A 400 mm stainless jacket has an open seam along its top, its edges 7° to either side. Close it with one piece from y 2 to 2,398, measured from the heater's front. Quantity is 150 a year.

Ceramic bushes of 16 mm diameter rise through the seam:

- x +12: y 82, 345, 795, 1,245, 1,695, 2,145
- x -12: y 255, 705, 1,155, 1,605, 2,055, 2,318

They shift up to 1.5 mm lengthwise as the heater warms. Terminal rails are welded on top: their feet are 40 mm long, centred at the same y values, 11.4° to either side of the top. They carry only terminals and cables.

Six 10 mm steel pins, which locate the insulation, are to be held on the top line at y 168.5, 525, 975, 1,425, 1,875 and 2,231.5. The jacket reaches 370 °C. Zinc, copper and paint are barred.

Stainless 304 grows with the jacket and needs no coating. The strip is 1.5 mm sheet, laser-cut flat with all its openings and rolled to lie on the 400 mm jacket.

It spans 13° to either side of the top. That overlaps each jacket edge by about 21 mm and puts steel under the rail feet at 11.4°. Two rows of 6 mm holes, at a pitch of 100 mm, take plug welds to the jacket. They lie 32 mm round from the top line, between the seam's edge and the feet.

The bushes pass through slots of 24 x 18 mm. A 16 mm bush has 4 mm free at each end for its 1.5 mm of travel, and 1 mm at each side. The pins get 10.2 mm holes and are welded there, so the insulation is located from the same piece that closes the shell.

CAD program (build123d, mm):

```python
"""Seam strip."""

from math import degrees
from build123d import *

LENGTH, JACKET_R = 2400, 200
THIN, THICK = 1.5, 2  # the casing's two sheets
STRIP = 13
PLUG_D, PLUG_X, PLUG_PITCH = 6, 32, 100  # holes for the strip's plug welds
BAND = RING_T = 35  # thickness of the ring that ends the insulation at front and rear
DOWEL_D = 10
CEMENT = 0.2  # a pin's hole is so much wider than the pin
BOUNDS = (THICK + RING_T, 300, 750, 1200, 1650, 2100, LENGTH - THICK - RING_T)
SLOTS = (47, 39, 39, 39, 39, 47)
ZONES = list(zip(BOUNDS, BOUNDS[1:], SLOTS))
POLE_X, BLOCK_PITCH = 12, 90
BUSH_SLOT_W, BUSH_SLOT_L = 18, 24  # a bush goes with the fibre, and clears strip and rail by 4 lengthwise
LEAD_Y = BLOCK_PITCH / 2
LEADS = [(side * POLE_X, y + side * LEAD_Y) for ends in zip(BOUNDS, BOUNDS[1:]) for side, y in zip((1, -1), ends)]
PLUGS = [(side * PLUG_X, y) for side in (-1, 1) for y in range(PLUG_PITCH // 2, LENGTH, PLUG_PITCH)]
DOWELS = [(front + rear) / 2 for front, rear, _ in ZONES]


def around(angle, y, radius=0):
    """A place round the axis, with its z pointing outward."""
    return Pos(0, y, 0) * Rot(0, angle, 0) * Pos(0, 0, radius)


def across(y):
    """The plane across the axis at y. It faces the loading end."""
    return Plane.XZ.offset(-y)


STRIP_R = JACKET_R + THIN


def rolled(radius, half_angle):
    """The section of a thin sheet that is rolled to this outer radius, even about the top."""
    with BuildSketch() as section:
        with BuildLine():
            CenterArc((0, 0), radius - THIN / 2, 90 - half_angle, 2 * half_angle)
        trace(line_width=THIN)
    return section.sketch


section = rolled(STRIP_R, STRIP)
with BuildPart() as strip:
    with BuildSketch(across(THICK)):
        add(section)
    extrude(amount=-(LENGTH - 2 * THICK))
    with BuildSketch(*[Plane(around(degrees(x / JACKET_R), y, JACKET_R)) for x, y in LEADS]):
        SlotOverall(BUSH_SLOT_L, BUSH_SLOT_W, rotation=90)
    extrude(amount=2 * THIN, both=True, mode=Mode.SUBTRACT)
    with Locations(*[around(degrees(x / JACKET_R), y, STRIP_R) for x, y in PLUGS]):
        Hole(PLUG_D / 2, 2 * THIN)
    with Locations(*[(0, y, STRIP_R) for y in DOWELS]):
        Hole((DOWEL_D + CEMENT) / 2)

result = strip.part
```
